The white ABS cap of a delivery robot gets a dark face, from which a depth camera looks ahead. Datum: robot centre, heights from the cap's lower edge; x points ahead.
- Cap: a ridge across it, top at 103 mm from x 24 to 68, falls to a flat table at 60 mm, reached at x 91. The ridge is rounded R12 and the foot R30. The ridge's flat top is about 515 mm wide.
- A 40 mm post for the screen rises at (45, −154).
- Camera: on the slope at y −200, 19 mm down from the ridge's corner, outside the face. It has M3 threads 60 mm apart across the robot, reached from inside the cap, and a cable plug that needs 16 mm.
- Room temperature may vary by 20 K.
- Wiped with disinfectant; 200 a year.

A thin sheet that follows the ridge needs no forming tool: 1 mm aluminium 5052, laser-cut, rolled to the ridge and its foot, dressed all round and powder coated dark.

ABS grows about 0.07 mm per metre and kelvin more than aluminium. Over 504 mm and 20 K that is 0.7 mm, which rigid glue would resist. The sheet is therefore shaped to lie 0.5 mm off the cap, on acrylic foam tape that yields, and its bends are offset to suit.

At 504 mm wide it stays on the flat of the ridge. It begins at x 36 on top, and on the table it runs out in an arc to x 205. A notch 42 mm wide clears the post; it ends where the slope begins, so the camera's nearest screw keeps its metal.

On the slope, two 3.4 mm holes and one of 16 mm let screws and plug through to the camera.

The part in OpenSCAD (millimetres):

```openscad
// Visor.

$fn = 96;
eps = 0.01;

SIDES = [-1, 1];  // both ways along y
FREE_3 = 3.4;  // clearance hole
SKIN_T = 1.5;
TABLE_H = 60;
RIDGE_H = 103;
RIDGE_X = 68;
RIDGE_FOOT = 91;
RIDGE_R = 12;
COVE_R = 30;
SLOPE = atan2(RIDGE_H - TABLE_H, RIDGE_FOOT - RIDGE_X);
VISOR_W = 504;
VISOR_X0 = 36;
VISOR_X1 = 125;
VISOR_TIP = 205;
TAPE_T = 0.5;  // acrylic foam tape under the visor lets plastic and metal grow apart with heat
VISOR_T = SKIN_T - TAPE_T;
CAMERA_Y = -200;
CAMERA_DOWN = 19;
CAMERA_PITCH = 60;
CAMERA_WAY = 16;
NECK_Y = -154;
NECK_D = 40;

// centres of the two bends, in x and z
bend = [RIDGE_X - RIDGE_R * tan(SLOPE / 2), RIDGE_H - RIDGE_R];
cove = [RIDGE_FOOT + COVE_R * tan(SLOPE / 2), TABLE_H + COVE_R];
edge = bend + 2 * RIDGE_R * [cos(90 - SLOPE), sin(90 - SLOPE)];

// radius of the front edge, through both corners and the tip
front_depth = VISOR_TIP - VISOR_X1;
front_r = (pow(VISOR_W / 2, 2) + pow(front_depth, 2)) / (2 * front_depth);
front_a = asin(VISOR_W / 2 / front_r);

function arc(centre, r, from, to) =
    [for (i = [0 : $fn]) let (a = from + (to - from) * i / $fn)
        centre + r * [cos(a), sin(a)]];

function reversed(points) = [for (i = [len(points) - 1 : -1 : 0]) points[i]];

// The line over ridge, slope and table, lifted off them.
function over(lift) = concat(
    [[VISOR_X0, RIDGE_H + lift]],
    arc(bend, RIDGE_R + lift, 90, 90 - SLOPE),
    arc(cove, COVE_R - lift, 270 - SLOPE, 270),
    [[VISOR_TIP + 1, TABLE_H + lift]]
);

// The section of the bent sheet.
module section() {
    polygon(concat(over(TAPE_T), reversed(over(TAPE_T + VISOR_T))));
}

module outline() {
    polygon(concat(
        [[0, -VISOR_W / 2]],
        arc([VISOR_TIP - front_r, 0], front_r, -front_a, front_a),
        [[0, VISOR_W / 2]]
    ));
}

module notch() {
    polygon([
        [0, bend[1]],
        bend,
        edge,
        [edge[0], 2 * RIDGE_H],
        [0, 2 * RIDGE_H]
    ]);
}

module drill(d, depth) {
    translate([0, 0, -depth])
        cylinder(d = d, h = depth + eps);
}

module slope_at() {
    translate([RIDGE_X, CAMERA_Y, RIDGE_H])
        rotate([0, SLOPE, 0])
            translate([CAMERA_DOWN, 0, 0])
                children();
}

module visor() {
    difference() {
        intersection() {
            rotate([90, 0, 0])
                linear_extrude(VISOR_W + 2, center = true)
                    section();
            linear_extrude(2 * RIDGE_H)
                outline();
        }

        translate([0, NECK_Y, 0])
            rotate([90, 0, 0])
                linear_extrude(NECK_D + 2, center = true)
                    notch();

        slope_at() {
            for (s = SIDES)
                translate([0, s * CAMERA_PITCH / 2, SKIN_T])
                    drill(FREE_3, SKIN_T);
            translate([0, 0, SKIN_T])
                drill(CAMERA_WAY, SKIN_T);
        }
    }
}

visor();
```
